The rear of a robot's wrist joint needs a lid that keeps rain out and takes heat away. Measure to the rear from the case's end face.

The case is 124 mm across with a 108 mm bore. Its rim has room for three M3 threads on a 115.5 mm circle, at any angles you choose. Inside is a circuit board whose transistors give off 11 W. An aluminium block, 47 x 10 mm, stands on them over a soft heat pad that takes up scatter in height, with its middle 17.5 mm off the axis and its end 5 mm behind the datum. It has two M3 threads 30 mm apart and must always land on the transistors.

An outer cover leaves 9 mm behind the datum over the middle 70 mm, and less toward the rim. The lid comes off for service. We need 300 a year.

Heat decides the material: the 11 W have to spread from a small block to the case's rim, so the lid is aluminium, left bare. It is round and takes a few minutes on a lathe.

The block stands 5 mm proud of the case, so the lid is dished outward. Its 2.5 mm flat, 70 mm wide inside, lies on the block, which two countersunk M3 screws hold. A cone leads down to a 3 mm rim. The top is 7.5 mm behind the datum, inside the 9 mm allowed.

A 6 mm spigot carries an O-ring of 1.5 mm cord, squeezed to 1.2 mm. The rim screws stand outside it, but the block's two screws pass through the lid inside it, and with dry heads rain would get in by their 3.4 mm holes. Their heads are therefore bedded in silicone sealant when the block is screwed on; it then stays on the lid in service. The sealant is a neutral-curing one, since the acetic kind attacks bare aluminium and the board's copper.

The three rim screws stand at 0, 120 and 230°. With that uneven spacing the lid fits in one position only, and the block always meets the transistors.

The model, in FreeCAD:

```python
"""Small joint cap. z runs to the rear from the case's front face; the brief's datum, the case's end face, is at z = 134."""

import math
import FreeCAD as App
import Part
from FreeCAD import Vector

radius = 62  # housing, outside
length = 134
gear_end = 36
foot = 5  # motor housing's flange
stack = 26
brake_h = 16
dish = 35  # radius of the cap's flat

ENCODER_H = 14
BOARD_T = 2
BOARD_ROOM = 24
BRIDGE_Y = 17.5
SINK_PITCH = 30
CAP_T, CAP_FLAT_T, CAP_SPIGOT, CAP_CORD, CAP_SCREW_ANGLES = 3, 2.5, 6, 1.5, (0, 120, 230)  # the screws stand unevenly, so that the cap fits in one position only
CLEARANCE = {3: 3.4, 4: 4.5, 5: 5.5, 6: 6.6, 8: 9, 10: 11, 12: 13.5}

shoulder = gear_end + foot
stator_z = shoulder + 4
barrel_end = stator_z + stack + 4
plate_end = barrel_end + 8
brake_end = plate_end + brake_h
board_z = brake_end + ENCODER_H
cap_z = board_z + BOARD_T + BOARD_ROOM
register_r = radius - 8
cap_pcd = 2 * radius - 8.5


def sin(degrees):
    return math.sin(math.radians(degrees))


def cos(degrees):
    return math.cos(math.radians(degrees))


def section(points):
    """Half of a round piece's section, as (radius, z)."""
    corners = [Vector(x, 0, z) for x, z in points]
    return Part.Face(Part.makePolygon(corners + corners[:1]))


def drill(shape, places, d, depth):
    for p in places:
        shape = shape.cut(Part.makeCylinder(d / 2, depth, p - Vector(0, 0, depth)))
    return shape


def countersink(shape, places, m, depth):
    shape = drill(shape, places, CLEARANCE[m], depth)
    h = 0.62 * m
    for p in places:
        shape = shape.cut(Part.makeCone(m / 2, 1.12 * m, h, p - Vector(0, 0, h)))
    return shape


def cap_screws(z):
    return [Vector(cap_pcd / 2 * cos(a), cap_pcd / 2 * sin(a), z) for a in CAP_SCREW_ANGLES]


def sink_screws(z):
    return [Vector(side * SINK_PITCH / 2, BRIDGE_Y, z) for side in (-1, 1)]


def cap_groove():
    return register_r - 0.8 * CAP_CORD, length - CAP_SPIGOT + 1.6, length - CAP_SPIGOT + 3.8


r, z, (root, z0, z1), top = register_r - 0.05, length, cap_groove(), cap_z + CAP_FLAT_T
profile = section([(0, cap_z), (dish, cap_z), (r - 4, z), (r - 4, z - CAP_SPIGOT),
                   (r - 0.5, z - CAP_SPIGOT), (r, z - CAP_SPIGOT + 0.5), (r, z0), (root, z0), (root, z1),
                   (r, z1), (r, z), (radius - 0.5, z),
                   (radius - 0.5, z + CAP_T - 0.3), (radius - 0.5 - 0.3, z + CAP_T),
                   (r - 3, z + CAP_T), (dish + 1, top), (0, top)])
cap = profile.revolve(Vector(0, 0, 0), Vector(0, 0, 1), 360)
cap = countersink(cap, cap_screws(z + CAP_T), 3, CAP_T)
cap = countersink(cap, sink_screws(top), 3, CAP_FLAT_T)  # inside the O-ring: these heads are bedded in neutral-curing silicone

result = cap.removeSplitter()
Part.show(result)
```
